Needed: the spindle that turns a gear's rotation into the stroke of a very small servo, and holds the load when the motor is off. 50,000 a year.

Datum: outer face of the rear bearing wall; x runs forward, in mm.
- Rear wall x 0 to 1, bore 1.0. Front wall x 14.1 to 15.1, bore 1.5. Both are acetal, and the spindle can enter only from the front.
- Nut: tapped M1.4 x 0.3, right-handed, 2.8 long, its middle travelling from x 3.5 to 11.6.
- Gear: bore 0.99, 1.9 long, rear face at x 15.575.
- Thrust collar behind the rear wall: bore 0.77, 1.4 long. Its position must set the end play without adjustment.
- End play 0.15; the walls take up to 0.07 of it in warm, damp air.
- Jammed: thrust up to 4.9 N either way, torque 1.0 mN·m. Running free: up to about 10,000 rpm. Greased.

Everything here is round and coaxial, so I turn it from bar. Stainless 303 cuts cleanly and survives damp air.

Behind the flange, journals and thread get smaller toward the rear, because the screw enters from the front. The thread's crest is 1.38 mm and passes the 1.5 mm bore; the front journal is 1.46 and the rear one 0.96 mm. The thread runs from x 1.3 to 13.6 mm, beyond the nut at both ends of its travel. Its lead angle of 4.7° is below the friction angle of greased flanks, so the load can't turn it. Even at the collar's seat, the thinnest place at 0.79 mm, 4.9 N is only 10 MPa.

A flange 2.0 mm across and 0.4 mm thick bears on the front wall, and the gear is pressed against its other side on a knurled 1.0 mm seat. At the rear, a 0.79 mm seat ends in a step that stops the collar. Flange and step are 15.25 mm apart over walls of 15.1 mm, which gives the end play straight from the lathe.

CAD program (FreeCAD, mm):

```python
"""Lead screw. Along z, which runs forward; the brief's datum, the outer face of the rear wall, lies at z = -6.85."""

import math
import FreeCAD as App
import Part
from FreeCAD import Vector

MID_X = 0.7  # midway between the walls' outer faces, and the middle of the nut's travel
CHANNEL_L = 15.1
END_WALL = 1
REAR_X, FRONT_X = MID_X - CHANNEL_L / 2, MID_X + CHANNEL_L / 2
REAR_BORE, FRONT_BORE = 1, 1.5  # in the two walls, reamed in one jig
PITCH = 0.3
CREST_D, ROOT_D, THREAD_ROOT_W, THREAD_ANGLE = 1.38, 0.98, 0.05, 60
BEARING_PLAY = 0.04
SEAT_D, COLLAR_SEAT_D = 1, 0.79  # the gear's seat is knurled; the collar's is plain, 0.02 tight in its reamed bore
END_PLAY = 0.15  # between the screw's flange and its step; 35 K of warmth and damp air take 0.07 of it
THRUST_D, THRUST_L = 2, 0.4  # the flange that bears on the front wall
RELIEF_W = 0.5
SCREW_TIP_X, SCREW_TIP_CHAMFER = 11.25, 0.15
TIP_CHAMFER = 0.1
COLLAR_L = 1.4
STEP_X = REAR_X - END_PLAY / 2  # the collar is pressed up to it
COLLAR_X = STEP_X - COLLAR_L
THRUST_X = FRONT_X + END_PLAY / 2
SHOULDER_X = THRUST_X + THRUST_L  # the gear is pressed up to it
THREAD_X = REAR_X + END_WALL + 2 * END_PLAY
JOURNAL_X = FRONT_X - END_WALL

seat, stub = SEAT_D / 2, COLLAR_SEAT_D / 2  # the knurl is drawn smooth
crest, root, flange = CREST_D / 2, ROOT_D / 2, THRUST_D / 2
rear, front = (REAR_BORE - BEARING_PLAY) / 2, (FRONT_BORE - BEARING_PLAY) / 2
thread_end = JOURNAL_X - RELIEF_W


def polygon(*points):
    """Closed wire in the XZ plane."""
    return Part.makePolygon([Vector(x, 0, z) for x, z in points + points[:1]])


profile = polygon(
    (0, COLLAR_X), (stub - TIP_CHAMFER, COLLAR_X), (stub, COLLAR_X + TIP_CHAMFER), (stub, STEP_X), (rear, STEP_X),
    (rear, THREAD_X), (crest, THREAD_X + crest - rear), (crest, thread_end), (seat, thread_end), (seat, JOURNAL_X),
    (front, JOURNAL_X), (front, THRUST_X), (flange, THRUST_X), (flange, SHOULDER_X), (seat, SHOULDER_X),
    (seat, SCREW_TIP_X - SCREW_TIP_CHAMFER), (seat - SCREW_TIP_CHAMFER, SCREW_TIP_X), (0, SCREW_TIP_X))
screw = Part.Face(profile).revolve(Vector(0, 0, 0), Vector(0, 0, 1), 360)

beyond = crest + THREAD_ROOT_W / 4
mouth = THREAD_ROOT_W / 2 + (beyond - root) * math.tan(math.radians(THREAD_ANGLE / 2))
helix = Part.makeHelix(PITCH, PITCH, crest)
groove = polygon((root, -THREAD_ROOT_W / 2), (beyond, -mouth), (beyond, mouth), (root, THREAD_ROOT_W / 2))
turn = Part.Wire(helix).makePipeShell([groove], True, True)
turns = math.ceil((thread_end - THREAD_X) / PITCH) + 1
screw = screw.cut([turn.translated(Vector(0, 0, THREAD_X - PITCH / 2 + k * PITCH)) for k in range(turns)])

result = screw
Part.show(result)
```
